The wrist body of a painting robot holds a tilting head and its gears. Origin: wrist centre; X towards the tool, Y the bend axis.

- Back, x −125: forearm of 114 mm diameter with 82 mm bore, M6 threads at (y, z) = (±14, ±46).
- Head: 44 mm wide, 34.5 mm radius over its screw heads, bends ±115°. Its tool flange, 50 mm diameter, lies 55 to 65 mm from the centre. The gun's bracket turns with the flange: it starts 66 mm from the centre and reaches 40 mm to one side of the tool axis.
- Two pinion shafts along X at y ±32, in 26 mm bearings between x −96 and −40. An M4 set screw from either side, at x −68, holds the spacer between each pair of bearings. Spur wheels of 40 mm diameter drive them from two shafts on the X axis, one inside the other; the inner one's 22 mm bearing starts at x −96.
- Each side along Y: 42 mm seal from 23.5, 47 mm bearing from 28 to 35, then a 72 mm bevel wheel and a cover.

Estimated bending at the back 150 N·m. Grease inside, overspray outside. 400 a year.

Gear centres depend on bores in three directions, so I mill the body from one 6061-T6 block in four set-ups, and drill the plug holes afterwards.

The rear is a 114 mm cylinder with an 81.96 mm pilot. A slot-shaped room, 43 mm high, holds the spur wheels.

The fork is 45 mm wide, 0.5 mm clear each side of the head. A central web ends at x −36, 1.5 mm behind the head. Above and below it the fork is cut back to x −54. At 115° the tool flange's corner reaches x −50, so it passes. The gun's bracket reaches further: with its long side towards the fork, its edge comes to x −64, 10 mm past that cut. As the flange turns, the bracket's 44 mm width and the 6 mm screw heads on its outside bring it to x −77, but no nearer than 41 mm above or below the X axis. So beyond z ±38 the rear is stepped back to x −80, right across, and the gun passes at the full ±115° with over 2 mm to spare. I mill the step from the sides, with the same 7.5 mm corner radius as behind the cheeks.

Each cheek is 27.5 mm thick and stepped from outside: 76 mm for the bevel wheel, then bearing and seal. With a 48 mm cheek radius, 10 mm of rim remains for six M3 cover screws.

The central bearing's seat is 6.5 mm deep for a 6 mm bearing, which leaves end room for that shaft.

Four M6 screws sit in 11 mm counterbores reached from the fork. They bear at x −87, so that their heads lie 1 mm below the step, clear of the gun's bracket; at 50 mm long they reach 12 mm into the forearm. Tipping about the rim, 150 N·m loads the worst with 0.9 kN. M8 plugs serve each grease room.

The part in CadQuery (millimetres):

```python
"""Wrist body."""

import math
import cadquery as cq

PITCH = {3: 0.5, 4: 0.7, 5: 0.8, 6: 1, 8: 1.25, 10: 1.5, 12: 1.75, 16: 2}
CLEAR = {3: 3.4, 4: 4.5, 5: 5.5, 6: 6.6, 8: 9, 10: 11, 12: 13.5, 16: 18.5}
BEARINGS = {"6000": (10, 26, 8), "6900": (10, 22, 6), "6902": (15, 28, 7), "6804": (20, 32, 7), "6806": (30, 42, 7), "6807": (35, 47, 7), "6814": (70, 90, 10)}
BONDED = {size: round(outside + 0.02, 2) for size, (_, outside, _) in BEARINGS.items()}  # seats with a gap for retaining compound; the central 6900 is only greased, so that it can slide
PLUG_THREAD = 14


def polar(radius, angle, x=0, y=0):
    return (x + radius * math.cos(math.radians(angle)), y + radius * math.sin(math.radians(angle)))


WRIST_R, WRIST_BACK, FORK_FLOOR, FORK_WEB, FORK_GAP = 57, -125, -54, (-36, 15), 22.5
CHEEK_R, CHEEK_Y, NOTCH = 48, 50, (FORK_FLOOR + 7.5, 33, -7.5)
GUN_STEP, SCREW_SEAT = (-80, 38), -87  # x and z of the steps that the gun's bracket swings through; the screw heads lie below them
SPUR_FLOOR = -96
END_ROOM = 0.5
FLOATING_SEAT = SPUR_FLOOR + BEARINGS["6900"][2] + END_ROOM
SIDE_TEETH = (26, 38)
PINION_Y = sum(SIDE_TEETH) / 2
PINION_SHOULDER, PINION_KEY, SPACER_SCREW = -40, 110, -68
BEVEL_ROOM = 76
CHEEK_SEAL = 23.5
CHEEK_SEAT = 28
BEVEL_FLOOR = 35
JOURNAL = 35
CHEEK_SEAL_SIZE = (JOURNAL, 42, 4)


def grease_hole(m, centre, outward, radius, depth):
    """The thread for a taper plug in a round wall, and its core hole on into the gear room."""
    mouth = cq.Workplane(cq.Plane(origin=centre, xDir=(0, 1, 0), normal=outward)).workplane(offset=radius + 5)
    thread = mouth.circle(m / 2).extrude(-(5 + PLUG_THREAD), combine=False)
    core = mouth.circle((m - 1) / 2).extrude(-(5 + depth), combine=False)
    return thread.union(core)


# cheeks: a round end, running through a notch on each side into the fork's floor
notch_x, notch_z, notch_r = NOTCH
tangent = math.degrees(math.atan2(notch_z, notch_x) - math.acos((CHEEK_R - notch_r) / math.hypot(notch_x, notch_z)))
body = (
    cq.Workplane("XZ")
    .moveTo(*polar(CHEEK_R, -tangent))
    .threePointArc((CHEEK_R, 0), polar(CHEEK_R, tangent))
    .lineTo(*polar(notch_r, tangent, notch_x, notch_z))
    .threePointArc(polar(notch_r, tangent / 2, notch_x, notch_z), (FORK_FLOOR, notch_z))
    .lineTo(FORK_FLOOR - 2, notch_z)
    .lineTo(FORK_FLOOR - 2, -notch_z)
    .lineTo(FORK_FLOOR, -notch_z)
    .threePointArc(polar(notch_r, -tangent / 2, notch_x, -notch_z), polar(notch_r, -tangent, notch_x, -notch_z))
    .close()
    .extrude(CHEEK_Y, both=True)
)
back = cq.Workplane("YZ", origin=(WRIST_BACK, 0, 0))
body = (
    body.cut(back.circle(1.5 * WRIST_R).circle(WRIST_R).extrude(NOTCH[0] - WRIST_BACK, combine=False))
    .union(back.circle(WRIST_R).extrude(FORK_FLOOR - WRIST_BACK, combine=False))
    .union(back.circle(81.96 / 2).extrude(-4, combine=False))
)

# the fork's gap, with its web
body = body.cut(
    cq.Workplane("XY").box(60 - FORK_WEB[0], 2 * FORK_GAP, 120, centered=(False, True, True)).translate((FORK_WEB[0], 0, 0))
)
web_side = (
    cq.Workplane("XY")
    .box(-FORK_FLOOR, 2 * FORK_GAP, 80 - FORK_WEB[1], centered=(False, True, False))
    .edges("|X")
    .fillet(10.2)
    .translate((FORK_FLOOR, 0, FORK_WEB[1]))
)
body = body.cut(web_side).cut(web_side.mirror("XY"))

# steps above and below, for the gun's bracket at full bend
step = (
    cq.Workplane("XY")
    .box(-40 - GUN_STEP[0], 120, 80 - GUN_STEP[1], centered=(False, True, False))
    .edges("|Y")
    .fillet(7.5)
    .translate((GUN_STEP[0], 0, GUN_STEP[1]))
)
body = body.cut(step).cut(step.mirror("XY"))

# room for the spur pairs, and the bores of the two pinion shafts
spur_room = cq.Workplane("YZ", origin=(WRIST_BACK - 5, 0, 0)).slot2D(2 * PINION_Y + 43, 43).extrude(SPUR_FLOOR - WRIST_BACK + 5)
floating_r = BONDED["6900"] / 2
floating_bore = (
    cq.Workplane("XY")
    .polyline([
        (SPUR_FLOOR, 0),
        (SPUR_FLOOR, floating_r + 0.5),
        (SPUR_FLOOR + 0.5, floating_r),
        (FLOATING_SEAT, floating_r),
        (FLOATING_SEAT, 9),
        (FLOATING_SEAT + 1, 9),
        (FLOATING_SEAT + 1, 0),
    ])
    .close()
    .revolve(360, (0, 0), (1, 0))
)
body = body.cut(spur_room).cut(floating_bore)

pinion_r = BONDED["6000"] / 2
pinion_bore = (
    cq.Workplane("XY")
    .polyline([
        (SPUR_FLOOR, 0),
        (SPUR_FLOOR, pinion_r + 0.5),
        (SPUR_FLOOR + 0.5, pinion_r),
        (PINION_SHOULDER, pinion_r),
        (PINION_SHOULDER, 16.5 / 2),
        (-26, 16.5 / 2),
        (-26, 0),
    ])
    .close()
    .revolve(360, (0, 0), (1, 0))
    .translate((0, PINION_Y, 0))
)

# bevel room, bearing seat and seal seat in each cheek
bevel_r, bearing_r, seal_r, journal_r = BEVEL_ROOM / 2, BONDED["6807"] / 2, CHEEK_SEAL_SIZE[1] / 2, (JOURNAL + 3) / 2
cheek_bore = (
    cq.Workplane("XY")
    .polyline([
        (0, CHEEK_Y),
        (bevel_r + 1, CHEEK_Y),
        (bevel_r, CHEEK_Y - 1),
        (bevel_r, BEVEL_FLOOR),
        (bearing_r + 0.5, BEVEL_FLOOR),
        (bearing_r, BEVEL_FLOOR - 0.5),
        (bearing_r, CHEEK_SEAT),
        (seal_r + 0.5, CHEEK_SEAT),
        (seal_r, CHEEK_SEAT - 0.5),
        (seal_r, CHEEK_SEAL),
        (journal_r, CHEEK_SEAL),
        (journal_r, FORK_GAP),
        (0, FORK_GAP),
    ])
    .close()
    .revolve(360, (0, 0), (0, 1))
)

# blind threads for the cover, with the core holes 2.5 pitches deeper
cover_threads = cq.Workplane("XZ", origin=(0, CHEEK_Y, 0)).polarArray(85 / 2, 30, 360, 6).circle(3 / 2).extrude(7)
cover_cores = (
    cq.Workplane("XZ", origin=(0, CHEEK_Y - 7, 0))
    .polarArray(85 / 2, 30, 360, 6)
    .circle((3 - PITCH[3]) / 2)
    .extrude(2.5 * PITCH[3])
)
spacer_hole = cq.Workplane("XZ", origin=(SPACER_SCREW, 53, 0)).circle(4 / 2).extrude(13)
spacer_head = cq.Workplane("XZ", origin=(SPACER_SCREW, 60, 0)).circle(7 / 2).extrude(7)

for tool in (pinion_bore, cheek_bore, cover_threads, cover_cores, spacer_hole, spacer_head):
    body = body.cut(tool).cut(tool.mirror("XZ"))

# grease holes into the spur room and the bevel rooms
for side in (-1, 1):
    body = body.cut(grease_hole(8, (-PINION_KEY, 0, 0), (0, 0, side), WRIST_R - 0.3, 39))
for y in (-40, 40):
    for angle in (-60, 60):
        x, z = polar(1, angle)
        body = body.cut(grease_hole(8, (0, y, 0), (x, 0, z), CHEEK_R - 0.3, 20))

# wrist screws
screw_holes = back.rarray(28, 92, 2, 2).circle(CLEAR[6] / 2).extrude(SCREW_SEAT - WRIST_BACK, combine=False)
screw_heads = cq.Workplane("YZ", origin=(SCREW_SEAT, 0, 0)).rarray(28, 92, 2, 2).circle(11 / 2).extrude(FORK_FLOOR - SCREW_SEAT)
body = body.cut(screw_holes).cut(screw_heads)

result = body
```
